The cloth seat of a folding camp stool ends in a groove 9 mm wide and 3 mm deep, which runs the whole 343 mm length of an oak rail. This part lies in the groove with the cloth wrapped 270° round it, and holds the cloth there. The cloth is 274 mm wide, centred on the rail, and up to 1 mm thick; it covers the part's outer face, which must be flush with the rail, and passes round both edges and behind it. Twelve staples at 23 mm pitch, also centred, are shot through the part along its middle line, with crowns 12.8 mm long and wire 0.95 mm wide across the part. The cloth pulls towards one side of the groove with up to 960 N in all. It is often put away damp. Each stool has two, so 40,000 are needed a year.

The groove and cloth leave little choice of section. Behind the part lies 1 mm of cloth, so it is 2 mm thick. Cloth on both edges takes 2 mm of the 9 mm width; a 6.5 mm strip leaves 0.5 mm for laying the roll in.

The edges are fully half-round, at 1 mm radius, because the cloth turns round them under load and a square edge could cut it. The length is 286 mm. That supports the cloth across its whole width with 6 mm over at each end, and leaves 10 mm beyond the last staple crown, so the wire is less likely to split the end.

It is oak lath, moulded with its round edges and sawn to length. There are no holes to drill or line up: the staples make their own, with 2.8 mm of wood on each side of the wire. It is varnished all over, since it lies in damp cloth and takes no glue.

The part in CadQuery (millimetres):

```python
"""Strip. Along y, with its outer face on z = 0."""

import cadquery as cq

GROOVE_DEPTH = 3
CLOTH = 0.5  # canvas and tape alike
HEM_T = 2 * CLOTH
STRIP_L, STRIP_W, STRIP_T = 286, 6.5, GROOVE_DEPTH - HEM_T  # half-round edges, flush with the rail

strip = (
    cq.Workplane("XZ", origin=(0, STRIP_L / 2, -STRIP_T / 2))
    .slot2D(STRIP_W, STRIP_T)
    .extrude(STRIP_L)
)

result = strip
```
